The palm is the body of a robot's main gripper: a worm turns two wheels, whose shafts swing the jaws. x runs forward from the back face, y across, z along the shafts.

- Back: four M3 screws at y ±24, z ±10.
- Worm on the x axis: 15 mm across, its middle at x 28.
- Thrust bearings: 18 mm across, from x 2.45 to 8, let into a seat disc of 21.9 x 3.7 mm; 16 mm across, from x 40.5 to 45.5. The worm's nose runs in a 7 x 5 mm bush beyond.
- Wheels: 39.7 mm across and 11.6 mm wide, on 10 mm shafts at x 28, y ±24.
- Guide links: 5 mm pins at x 12, y ±49.
- The links' forks leave 28.4 mm in z. Shut, they close to 13.7 mm from the middle at x 50.
- Thrust: 2.4 kN, either way.
- Outdoor use; 100 a year.

Forward, the palm closes the worm's 2.4 kN itself; backward, its screws take 600 N each. One block of 7075-T6, milled, tumbled and anodised, does this and holds four pivots in line.

The block is 28 mm high, which leaves 0.2 mm to the forks on each side. A slot 12 mm wide takes the wheels and leaves two cheeks of 8 mm, so each shaft is held on both sides of its wheel.

A bridge across the slot, from x 45.5 to 50.5, carries the front thrust bearing and the bush. Its two ends shear with 2,400 / (2 x 5 x 11.8) = 20 MPa. A 17 mm bore leads the worm in from the back. A wider pocket, 26 x 19 mm, passes the 18 mm bearing, and a 22 mm recess centres the seat disc.

The outline spreads to 110 mm for the guide pins and narrows to 20 mm at the nose, inside the shut links.

CAD program (CadQuery, mm):

```python
"""Main palm."""

import cadquery as cq

PALM_H = 28
PALM_SLOT = 12
JAW_SHAFT_D = 10
PALM_BACK = 7.5
BRIDGE = (17.5, 22.5)
SEAT_D = 22
SEAT_T = 4
MAIN_PIVOT = (28, 24)
MAIN_GUIDE = (-16, 25)
MAIN_PALM_SCREWS = [(a * 24, b * 10) for a in (-1, 1) for b in (-1, 1)]
PITCH = {2: 0.4, 2.5: 0.45, 3: 0.5, 4: 0.7, 5: 0.8, 6: 1, 8: 1.25}
SIDES = (-1, 1)


def drilled(d, places, depth, start=0):
    """Holes along +X, placed by (y, z)."""
    return cq.Workplane("YZ", origin=(start, 0, 0)).pushPoints(places).circle(d / 2).extrude(depth)


def tapped(m, places, depth):
    """A blind thread, with its core hole two pitches deeper."""
    core = drilled(m - PITCH[m], places, depth + 2 * PITCH[m])
    return drilled(m, places, depth).union(core)


def block(xs, ys, zs):
    size = [b - a for a, b in (xs, ys, zs)]
    return cq.Workplane(origin=(xs[0], ys[0], zs[0])).box(*size, centered=False)


half = [(0, 32), (7, 55), (17, 55), (36, 27), (36, 10), (MAIN_PIVOT[0] + BRIDGE[1], 10)]
guide = MAIN_GUIDE
screws = MAIN_PALM_SCREWS

x, y = MAIN_PIVOT

body = (
    cq.Workplane("XY")
    .polyline(half + [(u, -v) for u, v in half[::-1]])
    .close()
    .extrude(PALM_H / 2, both=True)
    .edges("|Z and (not <X)")
    .fillet(4)
)
body = body.cut(block((PALM_BACK, 60), (-60, 60), (-PALM_SLOT / 2, PALM_SLOT / 2)))
body = body.union(
    block((x + BRIDGE[0], x + BRIDGE[1]), (-5.9, 5.9), (-PALM_SLOT / 2, PALM_SLOT / 2))
)

pocket = cq.Workplane("YZ").rect(26, 19).extrude(14).edges("|X").fillet(5.5)
shafts = (
    cq.Workplane("XY")
    .pushPoints([(x, s * y) for s in SIDES])
    .circle(JAW_SHAFT_D / 2)
    .extrude(PALM_H / 2, both=True)
)
guides = (
    cq.Workplane("XY")
    .pushPoints([(x + guide[0], s * (y + guide[1])) for s in SIDES])
    .circle(5 / 2)
    .extrude(PALM_H / 2, both=True)
)

result = (
    body.cut(drilled(SEAT_D, [(0, 0)], SEAT_T))
    .cut(drilled(17, [(0, 0)], x + BRIDGE[0]))
    .cut(pocket)
    .cut(drilled(7, [(0, 0)], BRIDGE[1] - BRIDGE[0], start=x + BRIDGE[0]))
    .cut(shafts)
    .cut(guides)
    .cut(tapped(3, screws, 8))
)
```
